Needed: the board that closes the top of a built-in wardrobe's carcass, 300 a year.

It fits between two 18 mm sides whose inner faces are 1,310 mm apart. Measured from the carcass's front plane, the back panel, 12 mm thick, begins at 600 mm. A 2 mm edge band goes on the front and must end flush with that plane. The upper face is level with the sides' ends, and a trim support that is fixed elsewhere touches it there.

Guests see the underside, above the bedding compartment, so it must be white and wipeable. Nothing is stored on top. The board carries only itself, keeps the sides at their distance and gives the back panel an edge to be fixed to. Sag at first loading: 5.5 mm at most. The sides' outer faces are hidden by the recess.

Own weight is the only load, so plain MDF will do. An 18 mm board of 1,310 x 598 mm weighs about 10.6 kg. As a simple beam it sags 5 × 104 × 1,310³ / (384 × 2,500 × 291,000) = 4.2 mm, inside the 5.5 allowed, and that leaves out the back panel's help. I choose a moisture-resistant grade, sold with a white melamine face, so it needs no painting. The 598 mm depth leaves 2 mm for the edge band.

Each end has two 8 mm dowel holes, 24 mm deep, and three 3.5 mm pilots. The dowels place the board, and screws through the sides pull it tight, their heads hidden by the recess. Five 2.5 mm pilots in the rear edge take the back panel's screws. All the holes lie on the middle of the thickness, so the jig keeps one height for them, and both faces stay clean.

The part in CadQuery (millimetres):

```python
"""Top."""

import cadquery as cq

WIDTH = 1310
DEPTH = 600
T = 18  # white-faced MDF
BAND = 2
BACK_T = 12
HALF = WIDTH / 2
CARCASS_SCREW = (5, 50)
BACK_SCREW = (3.5, 35)
DOWEL = (8, 35)
DOWEL_IN_FACE = 12
SPARE = 1
PILOT = {5: 3.5, 3.5: 2.5}
SCREW_Y, DOWEL_Y = (112, 304, 528), (80, 560)  # on the 32 grid
BACK_X = (-560, -280, 0, 280, 560)
LEFT = (-1, 0, 0)
RIGHT = (1, 0, 0)
REAR = (0, 1, 0)


def pilot(board, screw, grip, points):
    """Pilot holes for a screw that first passes through grip."""
    return board.pushPoints(points).hole(PILOT[screw[0]], screw[1] - grip + SPARE)


def end_dowels(board, points):
    return board.pushPoints(points).hole(DOWEL[0], DOWEL[1] - DOWEL_IN_FACE + SPARE)


def end_joint(board, normal, reach):
    """The dowel and pilot holes in a board's end."""
    end = cq.Plane(origin=(normal[0] * reach, 0, 0), xDir=(0, 1, 0), normal=normal)
    board = board.copyWorkplane(cq.Workplane(end))
    board = end_dowels(board, [(y, 0) for y in DOWEL_Y])
    return pilot(board, CARCASS_SCREW, T, [(y, 0) for y in SCREW_Y])


# A board from side to side, from its edge band to the back
result = cq.Workplane("XY", origin=(0, BAND, 0)).box(
    WIDTH, DEPTH - BAND, T, centered=(True, False, True)
)

# drilled for the sides and the back
result = end_joint(result, LEFT, HALF)
result = end_joint(result, RIGHT, HALF)
rear = cq.Plane(origin=(0, DEPTH, 0), xDir=(1, 0, 0), normal=REAR)
result = pilot(
    result.copyWorkplane(cq.Workplane(rear)),
    BACK_SCREW,
    BACK_T,
    [(x, 0) for x in BACK_X],
)
```
